A ring-shaped coil of about 0.7 kg has to sit firmly in a plastic case without rattling or being pressed hard. It is held at eight places, four on each side, on the diagonals at a radius of 62.6 mm. Between the coil's face and the case floor there are 6.8 mm, give or take 0.5 for moulding and winding scatter. Along the radius the coil is 15 mm wide with rounded edges, and case ribs stand at a radius of 69.5 mm. The coil's surface may come near 120 °C and stays warm for years. The piece must stay put while the case is still open and the coil is being laid in. At eight to a transformer, that makes 160,000 a year.

The gap varies by a millimetre in all, so the pad must be soft and well compressed at both ends of that range. Foam 10 mm thick is squeezed by 32% in the nominal 6.8 mm gap, by 27% in the widest and by 37% in the narrowest. Silicone foam is chosen because it withstands 120 °C.

The pad is 30 x 12 mm, with its long side across the radius. It covers most of the coil's 15 mm width and ends 0.9 mm short of the ribs. A self-adhesive back holds it during assembly.

A steel-rule die cuts it from sheet of stock thickness. The corners have a 2 mm radius, which suits the bent rule and gives the adhesive no sharp corner to peel from.

The model, in build123d:

```python
"""Coil pad."""

from build123d import *

PAD_L = 30
PAD_W = 12
PAD_T = 10
PAD_R = 2

# Drawn at its free thickness; the shells squeeze it by a third
with BuildPart() as pad:
    with BuildSketch():
        RectangleRounded(PAD_W, PAD_L, PAD_R)
    extrude(amount=PAD_T)

result = pad.part
```
